1,500 of these gears are needed a year, three for each AGV wheel. Each passes drive from a sun of 20 teeth to a surrounding ring of 70 teeth, both module 1.75, turning on a fixed hardened pin of 10 mm that stands 39.375 mm from their common axis between two steel faces 18 mm apart. It runs in grease at up to 400 rpm, in both directions, and at worst takes 914 N at each of its two meshes.

Sun and ring leave room for (70 − 20)/2 = 25 teeth. As an idler the gear is loaded on both flanks of every tooth in each turn, so its teeth bend both ways. It is turned from 16MnCr5 bar, hobbed and case hardened.

The two meshes push the same way, so the pin carries 1,830 N. A plain bush would need steady oil. I use a drawn-cup needle bearing, 10 × 14 × 15, pressed into a bore ground to 13.98 mm, which still leaves 12.7 mm of steel below the teeth.

A 1 mm thrust washer at each side and 0.2 mm of play make the gear 15.8 mm wide, which covers the needle bearing. Tooth bending is then about 914/(15.8 × 1.75 × 0.34) = 97 MPa if the three planets share evenly. The teeth are thinned by 0.07 mm for backlash.

The model, in CadQuery:

```python
"""Second planet."""

from math import atan2, cos, degrees, hypot, pi, radians, sin, sqrt, tan
import cadquery as cq

CUP_GRIP = 0.02  # comes off a bore that holds a drawn-cup needle bearing: N6
PRESSURE_ANGLE = 20
PLANET_2 = (1.75, 25, 0, 0.07)
NEEDLES_2 = (10, 14, 15)
PLANET_2_W = 15.8


def polar(r, angle):
    return r * cos(radians(angle)), r * sin(radians(angle))


def flank(gear, low, high, count=6):
    """(radius, half the tooth's angle) up an involute flank."""
    module, teeth, shift, backlash = gear
    alpha, pitch_r = radians(PRESSURE_ANGLE), module * teeth / 2
    base_r = pitch_r * cos(alpha)
    at_base = (module * (pi / 2 + 2 * shift * tan(alpha)) - backlash) / (2 * pitch_r) + tan(alpha) - alpha
    first, last = (sqrt(max(r / base_r, 1) ** 2 - 1) for r in (low, high))
    rolls = [sqrt(first ** 2 + (last ** 2 - first ** 2) * k / (count - 1)) for k in range(count)]
    return [(base_r * hypot(1, t), degrees(at_base - t + atan2(t, 1))) for t in rolls]


def gear_radii(gear):
    """Root and tip radius."""
    module, teeth, shift, _ = gear
    return module * (teeth / 2 + shift - 1.25), module * (teeth / 2 + shift + 1)


def toothed(gear):
    """Outline of an involute gear, one tooth on +X."""
    teeth, (root, tip) = gear[1], gear_radii(gear)
    side = flank(gear, root, tip)
    foot, step = side[0][1], 360 / teeth
    outline = cq.Workplane("XY").moveTo(*polar(root, -foot))
    for k in range(teeth):
        at = step * k
        up = [polar(r, at - a) for r, a in side]
        down = [polar(r, at + a) for r, a in reversed(side)]
        outline = (
            outline.lineTo(*up[0])
            .spline(up[1:], includeCurrent=True)
            .threePointArc(polar(tip, at), down[0])
            .spline(down[1:], includeCurrent=True)
            .lineTo(*polar(root, at + foot))
            .threePointArc(polar(root, at + step / 2), polar(root, at + step - foot))
        )
    return outline.close()


gear = PLANET_2
needles = NEEDLES_2
width = PLANET_2_W

wheel = (
    cq.Workplane("XY")
    .circle(gear_radii(gear)[1])
    .circle((needles[1] - CUP_GRIP) / 2)
    .extrude(width)
    .faces("<Z or >Z")
    .edges()
    .chamfer(0.3)
    .intersect(toothed(gear).extrude(width))
)

result = wheel
```
